Lower body of an upright turbomolecular pump: it joins the vacuum envelope, motor, bearing and services. Millimetres; heights from its standing face, angles round its axis. 3,000 a year.
- Casing: bore 70, face at 55, eight M3 on a 77 circle from 22.5°; 770 N m if the rotor seizes.
- Blade stack: stands at 62; its lip, 68 bore, reaches down to 61.2; exhaust collects below.
- Motor: 38 diameter at 44–56, windings 34 at 40–60.
- Bearing mount: bore 21 at 29–37, M24 x 1 ring below at 22.2–29.
- Oil cartridge: 37.5 at 9.5–21.7; flung oil returns to it. Cover: 58 flange at 0.5–4, 37.9 plug, four M3 on 48 from 45°.
- At height 41.5: exhaust stub M20 x 1 (180°), cable socket 26 square, M3 on 20.6 square (90°), G1/8 vent (55°).
- M5 earth: 149°, height 38.5.
- Water block, radius 45.5: 270°, M3 at 23.25 and 34.75; takes 16 W.

Heat from motor and bearing has to reach the water block through this piece, so it is aluminium 6061-T6. Most interfaces share one axis, so it is turned, and the ports are milled afterwards. Motor and bearing seats must be in line.

A 2 mm web between bearing and motor takes the bearing's thrust. Under the blade stack a gallery, 63 mm wide and 6 mm high, collects the gas, and a curved duct 10 mm wide leads it down to the stub. The vent reaches the same gallery through a 4 mm riser, which keeps the air away from the oil. Two 4 mm drains take oil from the motor room back to the cartridge.

The spigot's groove, 67 mm at the root, squeezes a 2 mm O-ring by 25% in the casing's bore. Two M4 threads let long screws push the casing off that ring. A groove beside the motor's seat lets its leads pass to the socket. The anodising is masked at seats, seal faces and the earth spot.

CAD program (build123d, mm):

```python
"""Base."""

from collections import namedtuple
from math import radians, tan
from build123d import *

Groove = namedtuple("Groove", "root z width")
Thread = namedtuple("Thread", "d pitch angle", defaults=[60])
Tapping = namedtuple("Tapping", "thread depth drilled")
M3, M4, M5 = Thread(3, 0.5), Thread(4, 0.7), Thread(5, 0.8)
M20F = Thread(20, 1)
M24F = Thread(24, 1)
G18 = Thread(9.73, 0.907, 55)
M3_CLEAR = 3.4
M3_HEAD_ROOM = 6
EDGE = 0.3
SEAL_LEAD_IN, SEAL_CONE = 1.2, 60  # depth and angle of the mouth of a seal bore, which opens wider than its O-ring
SEAL_FLARE = SEAL_LEAD_IN * tan(radians(SEAL_CONE / 2))
RELIEF_W = 1.6  # behind a thread
SLIP = 0.04  # play of a locating fit


def section(*corners, foot=0):
    """Half section of a round piece from corners (diameter, height[, chamfer]): out, up the outside, down the inside."""
    spots = [Vector(d / 2, z - foot) for d, z, *_ in corners]
    points = []
    for k, (spot, corner) in enumerate(zip(spots, corners)):
        neighbours = spots[k - 1], spots[(k + 1) % len(spots)]
        points += [spot + (n - spot).normalized() * corner[2] for n in neighbours] if any(corner[2:]) else [spot]
    return [(round(p.X, 4), round(p.Y, 4)) for p in points]


STACK_D = 70
STACK_Z = 62
NEST_D = 67.8
NEST_H = 1.3
MOUNT_D = 21
MOUNT_Z = 29
MOUNT_TOP = 37
WEB_BORE = 13
MOTOR_D = 38
MOTOR_Z = 44
WINDING_D = 34
MOTOR_ROOM_D = 36
MOTOR_ROOM_Z = 39
LEAD_GROOVE_D, LEAD_GROOVE_R, LEAD_GROOVE_Z = 10, 16.5, 46  # the stator's leads run down this groove to the socket's bore as it is lowered
SUMP_D, SUMP_TOP, DRAIN_D, DRAIN_CIRCLE = 38, 22, 4, 31
COVER_SEAT = 4
COVER_ROOM_D = 60
COVER_CIRCLE = 48
COVER_SCREWS = 4
M3_TAPPING = Tapping(M3, 7, 8.5)
BODY_D, BASE_H, PORT_Z, PORT_R = 91, 55, 41.5, 43.5
COOLING_GROOVES = [Groove(85, 4 + 8.5 * k, 4.5) for k in range(3)]
FORELINE_AT, EARTH_AT, SOCKET_AT, VENT_AT, BLOCK_AT = 180, 149, 90, 55, 270  # degrees round the axis
SPIGOT_GROOVE, DISC_RELIEF = Groove(67, 57, 2.7), Groove(24.4, MOUNT_Z - RELIEF_W, RELIEF_W)
GALLERY_D, GALLERY_Z, DUCT_R, DUCT_W, DUCT_ARC, DUCT_Z = 63, 56, 26, 10, 50, 31.5
BOLT_CIRCLE = 77
BOLTS = 8
BOLT_SEAT = 27
JACK_AT = 135
JACK_Z = 46
EARTH_R, EARTH_Z, EARTH_SPOT_D, EARTH_TAPPING = 45, 38.5, 10, Tapping(M5, 9.5, 11.5)  # masked in anodising, as are the seats and seal faces
STUB_L = 21
STUB_GROOVE = Groove(18, -3.9, 2.7)
STUB_MOUTH_D = 21
STUB_SPOT_D = 25.5
STUB_TAPPING = Tapping(M20F, 15.8, PORT_R - DUCT_R)  # nine turns hold three times what the stub's neck does
VENT_R = 44.5
VENT_SPOT_D = 18
VENT_KNOB_H = 9
VENT_WAY_D = 4
VENT_TAPPING = Tapping(G18, 14, 17)
VENT_GLAND_D = 14
GLAND_DEPTH = 1.15
RISER_R = 29  # the air rises into the gallery under the blades, away from motor, bearing and oil
BLOCK_Z = 29
BLOCK_SCREW_PITCH = 11.5
SOCKET_HOLES = 20.6
SOCKET_L = 19
SOCKET_WAY_D = 14
SOCKET_GLAND_D = 18
BASE = section(
    (COVER_ROOM_D, 0, EDGE), (BODY_D, 0, 0.5), (BODY_D, BASE_H, EDGE), (STACK_D - SLIP, BASE_H),
    (STACK_D - SLIP, STACK_Z - NEST_H, EDGE), (NEST_D, STACK_Z - NEST_H), (NEST_D, STACK_Z),
    (GALLERY_D, STACK_Z), (GALLERY_D, GALLERY_Z), (MOTOR_D + SLIP, GALLERY_Z, EDGE), (MOTOR_D + SLIP, MOTOR_Z),
    (MOTOR_ROOM_D, MOTOR_Z), (MOTOR_ROOM_D, MOTOR_ROOM_Z), (WEB_BORE, MOTOR_ROOM_Z), (WEB_BORE, MOUNT_TOP),
    (MOUNT_D, MOUNT_TOP), (MOUNT_D, MOUNT_Z, EDGE), (M24F.d, MOUNT_Z), (M24F.d, SUMP_TOP),
    (SUMP_D, SUMP_TOP), (SUMP_D, COVER_SEAT + 1.2), (SUMP_D + 1.2, COVER_SEAT), (COVER_ROOM_D, COVER_SEAT))


def port(angle, radius, z=PORT_Z):
    """A plane on the side of the base: z outward, y up."""
    out = Vector(1, 0).rotate(Axis.Z, angle)
    return Plane(out * radius + (0, 0, z), x_dir=out.rotate(Axis.Z, 90), z_dir=out)


FORELINE = port(FORELINE_AT, PORT_R)
SOCKET = port(SOCKET_AT, PORT_R)
VENT_PORT, EARTH = port(VENT_AT, VENT_R), port(EARTH_AT, EARTH_R, EARTH_Z)
BLOCK_SEAT, BLOCK_TAPPING = port(BLOCK_AT, BODY_D / 2, BLOCK_Z), Tapping(M3, 12.5, 14)
BOLT_SPOTS = PolarLocations(BOLT_CIRCLE / 2, BOLTS, 180 / BOLTS).locations
JACK_SPOTS = PolarLocations(BOLT_CIRCLE / 2, 2, JACK_AT).locations
RISER_SPOTS = PolarLocations(RISER_R, 1, VENT_AT).locations
COVER_SPOTS = PolarLocations(COVER_CIRCLE / 2, COVER_SCREWS, 45).locations
DRAIN_SPOTS = PolarLocations(DRAIN_CIRCLE / 2, 2, SOCKET_AT).locations  # one also drains the socket's bore
LEAD_GROOVE_SPOTS = PolarLocations(LEAD_GROOVE_R, 1, SOCKET_AT).locations
SOCKET_SPOTS = GridLocations(SOCKET_HOLES, SOCKET_HOLES, 2, 2).locations
BLOCK_SPOTS = GridLocations(0, BLOCK_SCREW_PITCH, 1, 2).locations
UP, DOWN = (Align.CENTER, Align.CENTER, Align.MIN), (Align.CENTER, Align.CENTER, Align.MAX)
FLIP = Rot(180, 0, 0)


def ring(d, bore, height, z=0, edge=0):
    with BuildPart() as part:
        with BuildSketch(Plane.XY.offset(z)):
            Circle(d / 2)
            Circle(bore / 2, mode=Mode.SUBTRACT)
        extrude(amount=height)
        if edge:
            chamfer(part.edges().filter_by(GeomType.CIRCLE), edge)
    return part.part


def turned(half_section, *grooves):
    """A half section revolved about z, less its outside grooves."""
    with BuildPart() as part:
        with BuildSketch(Plane.XZ):
            Polygon(*half_section, align=None)
            for groove in grooves:
                with Locations((groove.root / 2, groove.z)):
                    Rectangle(BODY_D, groove.width, align=Align.MIN, mode=Mode.SUBTRACT)
        revolve(axis=Axis.Z)
    return part.part


def tapped(tapping):
    """The room of a blind tapped hole under z = 0."""
    with BuildPart() as hole:
        Cylinder(tapping.thread.d / 2, tapping.depth, align=DOWN)
        Cylinder(round(tapping.thread.d - tapping.thread.pitch, 1) / 2, tapping.drilled, align=DOWN)
    return hole.part


with BuildPart() as base:
    add(turned(BASE, SPIGOT_GROOVE, *COOLING_GROOVES))
    add(ring(DISC_RELIEF.root, M24F.d - 1, DISC_RELIEF.width, DISC_RELIEF.z), mode=Mode.SUBTRACT)
    with BuildSketch(Plane.XY.offset(DUCT_Z)):  # duct from the gallery down to the foreline
        with BuildLine(mode=Mode.PRIVATE):
            path = CenterArc((0, 0), DUCT_R, FORELINE_AT - DUCT_ARC / 2, DUCT_ARC)
        SlotArc(path, DUCT_W)
    extrude(amount=GALLERY_Z - DUCT_Z, mode=Mode.SUBTRACT)
    with Locations(FORELINE):
        Cylinder(STUB_SPOT_D / 2, STUB_L, align=UP, mode=Mode.SUBTRACT)
        CounterSinkHole(STUB_MOUTH_D / 2, STUB_MOUTH_D / 2 + SEAL_FLARE, -STUB_GROOVE.z, SEAL_CONE)
        add(tapped(STUB_TAPPING), mode=Mode.SUBTRACT)
    with Locations(SOCKET):
        Box(BODY_D, 2 * (PORT_Z - COOLING_GROOVES[-1].z - 1), SOCKET_L, align=UP, mode=Mode.SUBTRACT)
        CounterBoreHole(SOCKET_WAY_D / 2, SOCKET_GLAND_D / 2, GLAND_DEPTH, PORT_R - WINDING_D / 2 + 1)
        with Locations(SOCKET_SPOTS):
            add(tapped(M3_TAPPING), mode=Mode.SUBTRACT)
    with Locations(LEAD_GROOVE_SPOTS), Locations((0, 0, LEAD_GROOVE_Z)):
        Cylinder(LEAD_GROOVE_D / 2, GALLERY_Z - LEAD_GROOVE_Z, align=UP, mode=Mode.SUBTRACT)
    with Locations(VENT_PORT):
        Cylinder(VENT_SPOT_D / 2, VENT_KNOB_H, align=UP, mode=Mode.SUBTRACT)
        Hole(VENT_GLAND_D / 2, GLAND_DEPTH)
        add(tapped(VENT_TAPPING), mode=Mode.SUBTRACT)
    with Locations(RISER_SPOTS), Locations((0, 0, PORT_Z)):
        Cylinder(VENT_WAY_D / 2, GALLERY_Z - PORT_Z, align=UP, mode=Mode.SUBTRACT)
    with Locations(EARTH):
        Cylinder(EARTH_SPOT_D / 2, M5.d, align=UP, mode=Mode.SUBTRACT)
        add(tapped(EARTH_TAPPING), mode=Mode.SUBTRACT)
    with Locations(BLOCK_SEAT), Locations(BLOCK_SPOTS):
        add(tapped(BLOCK_TAPPING), mode=Mode.SUBTRACT)
    with Locations(BOLT_SPOTS), Locations(FLIP):
        CounterBoreHole(M3_CLEAR / 2, M3_HEAD_ROOM / 2, BOLT_SEAT)
    with Locations(JACK_SPOTS), Locations(FLIP):
        CounterBoreHole(M4.d / 2, M3_HEAD_ROOM / 2, JACK_Z)
    with Locations(COVER_SPOTS), Locations(Pos(Z=COVER_SEAT) * FLIP):
        add(tapped(M3_TAPPING), mode=Mode.SUBTRACT)
    with Locations(DRAIN_SPOTS), Locations((0, 0, SUMP_TOP)):  # oil runs back to the felts
        Cylinder(DRAIN_D / 2, MOTOR_ROOM_Z - SUMP_TOP, align=UP, mode=Mode.SUBTRACT)

result = base.part
```
